Across each end of a 48 kg sidewalk robot runs a bar that meets posts, and kerbs higher than 142 mm, before the tyres do. Two aluminium arms, 45 mm wide and 5 mm thick, carry it, their middles 165 mm to either side of the robot's middle, and are welded to it. The tyres lie 209 to 301 mm out on each side, and their tread passes 39 mm behind the bar's centre line; the bar must cover most of them without being the robot's widest point. At its very end it takes 250 N downward or 500 N inward. It also takes the laden robot's bump against a post at 1.2 m/s, which is 35 J: it may bend, but not as far as the tyre. Foam padding, at most 55 mm across, is pushed on from one end. It works in rain, and 20 a year are needed.

Foam that slides on and loads from two directions both ask for a round section, so I take stock tube. It is 25 x 2.5 mm in 6061, sawn to 570 mm: each end reaches 285 mm out, behind which lies most of the tyre's width, and leaves room for an end plug inside the 301 mm.

The worst steady load is 500 N at the tip. The far arm then holds the bar with 182 N, 307.5 mm from the near arm's inner edge. That is 56 Nm on a section modulus of 906 mm³, or 62 MPa. Welding softens this alloy to roughly 110 MPa just there, so the margin is about 1.8, and I don't count on the T6 strength. Beyond the arm the tube bends by only 0.2 mm, and it has 26 mm to go before it would touch a tyre.

The 35 J bump needs most of that way. Yielding right through, the softened tube holds 140 Nm (1271 mm³ at 110 MPa), which is 1.4 kN at the tip, 97.5 mm out from the arm. At the arm's inner edge that would be 160 Nm if the bar turned freely on the arms' middles, as I reckoned above. But as it turns, the near arm's push of 1.9 kN moves toward the arm's outer edge, which is 22.5 mm from its middle; 12 mm are enough to bring the inner edge down to 140 Nm too. Over 26 mm the 1.4 kN take up 37 J, so the bar just keeps off the tyre, but it stays bent and must be replaced.

There are no holes to weaken it. Bar and arms are powder coated together after welding.

The model, in build123d:

```python
"""Bumper bar. z runs along it from one end, so the robot's middle lies at z = 285."""

from build123d import *

BAR_D, BAR_WALL, BAR_L = 25, 2.5, 570  # softened by the weld, an end still takes the 35 J of a laden bump before it reaches the tyre
CUT = Mode.SUBTRACT


def boss(d, start, end, at=((0, 0),), plane=Plane.XY, mode=Mode.ADD):
    """Cylinders square to the plane."""
    with Locations(*[plane.location * Pos(x, y, (start + end) / 2) for x, y in at]):
        Cylinder(d / 2, abs(end - start), mode=mode)


def holes(d, start, end, at=((0, 0),), plane=Plane.XY):
    boss(d, start, end, at, plane, CUT)


bore = BAR_D - 2 * BAR_WALL
d = BAR_D
length = BAR_L

with BuildPart() as ring:
    boss(d, 0, length)
    holes(bore, 0, length)

result = ring.part
```
